- Needed: the printed floor that a child sees through a toy's clear dome, under a spinning light. It also hides two openings in the deck below.
- Datum: a point on the deck's top, x toward the tail, y across.
- Openings to hide: 30 mm along x and 19 mm wide, round-ended, centred at x −1, y ±17.
- A round boss, 10.6 mm across and 1 mm high, stands at x −1, y 0. The bulkhead's foot is at x −19.
- The dome's inner wall is an oval of about 55 x 64 mm. Its lugs stand at x −7 to 1, from y ±28.8 outward; its 4.6 mm screw bosses are at x 17.5, y ±18.5.
- To open, the dome slides 2.4 mm toward the tail and lifts; the card must stay put.
- 200,000 a year, indoors, no load.

Nothing loads this piece, so 0.5 mm printed card does the job, cut in one stroke of a steel-rule die with its centre hole. It is glued to the deck, and its top stays below that of the 1 mm boss.

The outline is an oval of 51 x 59.6 mm, cut straight at x −18 to stay 1 mm off the bulkhead. It covers both openings.

The other cuts follow the dome's movement. The notches for the lugs are 12.4 mm long: 8 mm of lug, 2.4 mm of slide and 1 mm at each end. The bites for the screw bosses have a 3.9 mm radius and are centred halfway along the slide. The middle hole is 11.1 mm, which leaves 0.25 mm round the boss and centres the card while the glue takes.

CAD program (OpenSCAD, mm):

```openscad
// Card.

$fn = 192;

ABDOMEN_X = 78;
DECK_BOSS_D = 10.6;
BAND_X = 59;
SCREWS = [[95.5, -18.5], [95.5, 18.5]];
BOSS_D = 4.6;
LUG_X = [71, 79];
LUG_Y = 28.9;
DOME_SLIDE = 2.4;
CARD_OVAL = [25.5, 29.8];
CARD_T = 0.5;
AXLE_X = 77;

module rounded_rectangle(size, r) {
    offset(r = r)
        square([size[0] - 2 * r, size[1] - 2 * r], center = true);
}

module card_outline() {
    difference() {
        scale(CARD_OVAL) circle(r = 1);

        // straight edge at the band
        translate([BAND_X + 1 - ABDOMEN_X - 50, -50])
            square([50, 100]);

        // lugs
        for (side = [-1, 1])
            translate([(LUG_X[0] + LUG_X[1] + DOME_SLIDE) / 2 - ABDOMEN_X, side * (LUG_Y + 2.4)])
                rounded_rectangle([LUG_X[1] - LUG_X[0] + DOME_SLIDE + 2, 6], 1.5);

        // screw bosses
        for (s = SCREWS)
            translate([s[0] + DOME_SLIDE / 2 - ABDOMEN_X, s[1]])
                circle(r = (BOSS_D + DOME_SLIDE) / 2 + 0.4);

        // deck boss
        translate([AXLE_X - ABDOMEN_X, 0])
            circle(r = DECK_BOSS_D / 2 + 0.25);
    }
}

linear_extrude(height = CARD_T) card_outline();
```
